Four motor driver boards sit on the flat front of a robot's chest, and visitors' fingers must be kept off them while their heat gets out. Heights count from the chest's lower edge, widths from its middle and depths from its front face. The chest is 153 mm high. The boards reach ±113 mm, and their plugs and leads stand out up to 37 mm. M4 threads for fixing lie at ±174.5 mm, 18 and 136 mm up. A light decorative shell is to be screwed on in front, with M3 screws at ±60 mm, 23 and 128 mm up. A pad on the chest's top juts 39 mm forward and closes the space over the boards. One a year, for dry halls.

The boards need a cage that breathes, and one perforated sheet can be front, sides, floor and feet together. I cut it by laser from 1.21 mm 5052, fold it and anodise it blue.

The front is 248 mm wide and as high as the chest. Its inner face stands 40 mm off, just clear of the leads. At each side a wing folds back by 50° and ends in two lugs, 12 mm wide, that lie flat on the chest and take the M4 screws. Slanting wings use the width out to the screws, and they look lighter than a square box.

Holes of 5 mm, staggered at 9 mm pitch, keep fingers out. They open 19.6 / 70.1 = 28% of the field, on the front and on both wings, so warm air can still leave at the sides when the shell covers most of the front. Without a floor the cage would be open below, 40 mm deep, and the boards begin 8 mm above that opening, where a hand could reach them. So a floor folds back from the front's lower edge, 40 mm deep and widening with the wings from 246 to 309 mm. Air enters under the boards through 106 of the same 5 mm holes, 21 cm² in all. The floor ends 1 mm short of the chest and the wings end 2.4 mm above it, gaps too narrow for a finger. The pattern leaves plain metal round the four M3 holes, where the shell's screws bear.

CAD program (CadQuery, mm):

```python
"""Chest grille. The front's outer face lies on z = 0, with y up; the floor folds back under the boards, and the wings to two lugs each."""

import math
import cadquery as cq

MESH_T, PANEL_T, TRAY_T, LID_T = 1.21, 1.52, 2.28, 3.04
FLOOR_T = 6.35
PLATE_T = 7.94
LINK_T = 8
CLEAR = {2.5: 2.9, 3: 3.4, 4: 4.5, 5: 5.5}
PERF_D, PERF_PITCH = 5, 9
P20_SIZE, P30_SIZE = 20, 30
PLATFORM_TOP = 82
CASE_POST, BOX_POST, BAY_POST, UPPER_POST = 135, 115, 163, 222
TRAY_Z = PLATFORM_TOP + P30_SIZE
CASE_Z = TRAY_Z + TRAY_T
DECK_Z = CASE_Z + CASE_POST
BOX_Z = DECK_Z + TRAY_T
SHELF_Z = BOX_Z + BOX_POST + P20_SIZE
BAY_Z = SHELF_Z + TRAY_T
SLOPE_Z = BAY_Z + BAY_POST
SIDE_DROP = 22
UPPER_Z = SLOPE_Z - SIDE_DROP + P20_SIZE / 2
GABLE_Z = UPPER_Z + UPPER_POST + P20_SIZE
GABLE_H = 90
WAIST_PLATE_Z = GABLE_Z + GABLE_H
SIZE_20_LENGTH, SIZE_17_LENGTH = 32, 30
OUTPUT_PROUD = 1.5
TURNTABLE_T = 8.5
WAIST_Z = WAIST_PLATE_Z + PLATE_T
TURNTABLE_Z = WAIST_Z + SIZE_20_LENGTH + OUTPUT_PROUD
CHEST_Z = TURNTABLE_Z + TURNTABLE_T
CHEST_FRONT = -141
BULKHEAD_H = 144
LID_Z = CHEST_Z + FLOOR_T + BULKHEAD_H
CHEST_TOP = LID_Z + LID_T
BULKHEAD_SCREWS_Z = (CHEST_Z + 18, CHEST_Z + 136)
GRILLE_X, GRILLE_Y, GRILLE_WING = -184, 124, 50
SHELL_SCREWS = [(y, z) for y in (-60, 60) for z in (945, 1050)]
SHOULDER_Y = 268
YOKE_Y = 50
BULKHEAD_Y = SHOULDER_Y - YOKE_Y - LINK_T - OUTPUT_PROUD - SIZE_17_LENGTH
BULKHEAD_MID = BULKHEAD_Y - PLATE_T / 2
SIDES = (-1, 1)


def perforation(xs, ys, clear_of=()):
    """Staggered hole centres that fill a field, leaving lands round screws."""
    rise = PERF_PITCH * math.sqrt(3) / 2
    rows, count = int((ys[1] - ys[0] - PERF_D) / rise) + 1, int((xs[1] - xs[0] - PERF_D) / PERF_PITCH) + 1
    spots = [(sum(xs) / 2 + (i + j % 2 / 2 - (count - 1) / 2) * PERF_PITCH, sum(ys) / 2 + (j - (rows - 1) / 2) * rise) for j in range(rows) for i in range(count - j % 2)]
    return [p for p in spots if all(math.dist(p, q) > 9 for q in clear_of)]


def wall(points, t, drilled=(), on=cq.Location()):
    """A flat stretch of sheet from z = 0 to t; drilled: (diameter, centres) for each size of hole."""
    sheet = cq.Workplane("XY").polyline(points).close()
    for d, at in drilled:
        sheet = sheet.pushPoints(at).circle(d / 2)
    return sheet.extrude(t).val().moved(on)


def square(xs, ys):
    return [(xs[0], ys[0]), (xs[1], ys[0]), (xs[1], ys[1]), (xs[0], ys[1])]


def fold(edge, xs, angle, t):
    """A bend of inside radius t along the x axis of edge, whose y points off the sheet; up for a positive angle. Gives the bend and the place of the next wall."""
    z = 2 * t if angle > 0 else -t
    section = cq.Workplane("XZ").polyline(square(xs, (0, t))).close()
    bend = section.revolve(abs(angle), (0, z, 0), (math.copysign(1, angle), z, 0))
    return bend.val().moved(edge), edge * cq.Location((0, 0, z), (1, 0, 0), angle) * cq.Location((0, 0, -z))


def edge_at(x, y, angle):
    """The edge of a wall through (x, y); angle 0 leaves toward +y, -90 toward +x."""
    return cq.Location((x, y, 0), (0, 0, 1), angle)


t, angle = MESH_T, math.radians(GRILLE_WING)
h = CHEST_TOP - CHEST_Z
wing = (CHEST_FRONT - PANEL_T - t - GRILLE_X - 3 * t * (1 - math.cos(angle))) / math.sin(angle)
hole = BULKHEAD_MID - GRILLE_Y - wing * math.cos(angle) - 3 * t * math.sin(angle)
screws = [(y, z - CHEST_Z) for y, z in SHELL_SCREWS]
w, depth = GRILLE_Y - t, CHEST_FRONT - PANEL_T - GRILLE_X - 2 * t - 1  # the floor: half its width at the front, and its flat depth, which ends 1 short of the chest
flare = depth / math.tan(angle)

bend, floor = fold(edge_at(0, 2 * t, 180), (-w, w), 90, t)
parts = [
    wall(square((-GRILLE_Y, GRILLE_Y), (2 * t, h)), t, [(CLEAR[3], screws), (PERF_D, perforation((3 - GRILLE_Y, GRILLE_Y - 3), (2 * t + 3, h - 2), screws))]),
    bend,
    wall([(-w, 0), (w, 0), (w + flare, depth), (-w - flare, depth)], t, [(PERF_D, perforation((3 - w, w - 3), (3, depth - 3)))], floor),
]
for s in SIDES:
    xs = sorted((s * (h / 2 - 3 * t), -s * h / 2))  # the wing ends clear of the floor
    bend, side = fold(edge_at(s * GRILLE_Y, h / 2, -90 * s), xs, GRILLE_WING, t)
    parts += [bend, wall(square(xs, (0, wing)), t, [(PERF_D, [(x, y) for y, x in perforation((3, wing - 3), (xs[0] + 2, xs[1] - 2))])], side)]
    for z in BULKHEAD_SCREWS_Z:
        x = s * (h / 2 - z + CHEST_Z)
        bend, lug = fold(side * cq.Location((0, wing, 0)), (x - 6, x + 6), -GRILLE_WING, t)
        parts += [bend, wall(square((x - 6, x + 6), (0, hole + 6)), t, [(CLEAR[4], [(x, hole)])], lug)]

result = cq.Workplane("XY").newObject(parts).combine()
```
